A motion platform carries its control cabinet on its base plate. This is the shell; two end trays, 457 mm wide, are welded into its open ends, and a 560 × 460 mm lid lies on top, 274 mm above the base. 100 a year, indoors.

Datum: middle of the floor, x along the 560 mm, front at −y.
- Four M6 screws at (±235, ±85) clamp the floor and the mounting plate to the base.
- Six M4 lid screws at x = −240, 0, 240 and y = ±217, into clinch nuts that need 5.4 mm holes.
- Filter fan in front at x = 162, outlet at the back at x = −162, both 147 mm up: 126 mm square openings, screws at ±71 mm.
- Back wall, x and height: M32 fittings at (−70, 44), (−10, 44), (232, 44), (−40, 105); 22 mm socket (−40, 155); M16 sockets (−40, 190), (−40, 225); M6 earth stud (30, 110).
- Front: 24 V supply on two M4 screws at x = −184, heights 138.5 and 181.5.

Floor, both long walls and two lips for the lid can be one folded sheet. That avoids seams along the corners and leaves only the end trays to weld. I use 1.5 mm DC01, cut by laser and bent with a 1.5 mm inner radius. At 100 a year there is no case for press tools, and the laser cuts all openings in the same pass.

The lips turn inward by 20 mm along the top edges. They stiffen the walls and carry the six 5.4 mm holes for the clinch nuts, and leave 420 mm open between them for putting in the mounting plate and drives.

The fan and outlet openings lie diagonally opposite, so air crosses the cabinet's length. Holes for the M32 fittings are 32.3 mm and those for the M16 sockets 16.2 mm. The floor has four 6.6 mm holes, so the same screws hold shell and mounting plate. Powder coating follows the welding. A coat all over would insulate the shell from its earth stud, and a fault could then make it live. So I have both faces masked 25 mm across round the 6.6 mm hole at (30, 110) in the back wall, and the ring terminals, 12 mm across, lie on bare metal. The bare steel left round them gets a smear of contact grease once the stud is tightened, against rust.

CAD program (FreeCAD, mm):

```python
"""Cabinet body."""

import FreeCAD as App
import Part
from FreeCAD import Vector

CLEAR = {3: 3.4, 4: 4.5, 5: 5.5, 6: 6.6, 8: 9, 10: 11, 16: 18}
CABINET_L = 560
CABINET_W = 460
CABINET_H = 274
SHEET_T = 1.5
SHEET_R = 1.5
CABINET_LIP = 20
GRILLE_CUT = 126
GRILLE_X = 162
GRILLE_Z = 147
GRILLE_PILOT = 2.8
GRILLE_SCREWS = [(x, y) for x in (-71, 71) for y in (-71, 71)]
SUPPLY_X, SUPPLY_Z, CARRIER_SCREWS = -184, 160, [(0, -21.5), (0, 21.5)]
STOP_HOLE = 22.3
LID_SCREWS, CLINCH_HOLE = [(x, y * (CABINET_W / 2 - 13)) for x in (-240, 0, 240) for y in (-1, 1)], 5.4
GLAND_HOLE = 32.3
GLAND_Z = 44
BACK_GLANDS = (-10, -70, 232)
SOCKET_X, EARTH_AT = -40, (30, 110)  # the sockets stand one over the other in the back wall; round the earth stud both faces are masked 25 across
INLET_AT, HOST_AT, GUARD_AT, PENDANT_AT = ((SOCKET_X, z) for z in (105, 155, 190, 225))
GUARD_HOLE = 16.2
PANEL_SCREWS = [(x, y) for x in (-235, 235) for y in (-85, 85)]


def drill(d, depth, place, x, y):
    return Part.makeCylinder(d / 2, depth, place.multVec(Vector(x, y, 0)), place.Rotation.multVec(Vector(0, 0, -1)))


def topside(z):
    return App.Placement(Vector(0, 0, z), App.Rotation())


FRONT_WALL = App.Placement(Vector(0, -CABINET_W / 2, 0), App.Rotation(Vector(1, 0, 0), 90))  # z points out of each wall, y up
BACK_WALL = App.Placement(Vector(0, 0, 0), App.Rotation(Vector(0, 0, 1), 180)) * FRONT_WALL
GRILLES = [wall.multVec(Vector(GRILLE_X, GRILLE_Z, 0)) for wall in (FRONT_WALL, BACK_WALL)]
GRILLE_HOLES = [(GRILLE_PILOT, GRILLE_X + x, GRILLE_Z + z) for x, z in GRILLE_SCREWS]
FRONT_HOLES = GRILLE_HOLES + [(CLEAR[4], SUPPLY_X + x, SUPPLY_Z + z) for x, z in CARRIER_SCREWS]
BACK_HOLES = GRILLE_HOLES + [(d, -x, z) for d, (x, z) in [*[(GLAND_HOLE, (x, GLAND_Z)) for x in BACK_GLANDS], (GLAND_HOLE, INLET_AT),
                                                          (STOP_HOLE, HOST_AT), (GUARD_HOLE, GUARD_AT), (GUARD_HOLE, PENDANT_AT), (CLEAR[6], EARTH_AT)]]


def rounded_bar(length, width, height, radius, z):
    """A bar along x, standing on z, with its long edges rounded."""
    bar = Part.makeBox(length, width, height, Vector(-length / 2, -width / 2, z))
    return bar.makeFillet(radius, [e for e in bar.Edges if e.BoundBox.XLength > length / 2 and e.BoundBox.YLength < 1 and e.BoundBox.ZLength < 1])


def folded_tube(length, width, height):
    """A sheet folded round a rectangle, from which the open side is then cut."""
    outside = rounded_bar(length, width, height, SHEET_R + SHEET_T, 0)
    inside = rounded_bar(length, width - 2 * SHEET_T, height - 2 * SHEET_T, SHEET_R, SHEET_T)
    return outside.cut(inside)


body = folded_tube(CABINET_L, CABINET_W, CABINET_H)

opening_w = CABINET_W - 2 * CABINET_LIP
body = body.cut(Part.makeBox(CABINET_L, opening_w, 4 * SHEET_T, Vector(-CABINET_L / 2, -opening_w / 2, CABINET_H - 2 * SHEET_T)))

cuts = [Part.makeBox(GRILLE_CUT, 4 * SHEET_T, GRILLE_CUT, at - Vector(GRILLE_CUT / 2, 2 * SHEET_T, GRILLE_CUT / 2)) for at in GRILLES]
for wall, holes in ((FRONT_WALL, FRONT_HOLES), (BACK_WALL, BACK_HOLES)):
    for d, x, z in holes:
        cuts.append(drill(d, SHEET_T, wall, x, z))
for x, y in PANEL_SCREWS:
    cuts.append(drill(CLEAR[6], SHEET_T, topside(SHEET_T), x, y))
for x, y in LID_SCREWS:
    cuts.append(drill(CLINCH_HOLE, SHEET_T, topside(CABINET_H), x, y))
body = body.cut(cuts)

result = body.removeSplitter()
Part.show(result)
```
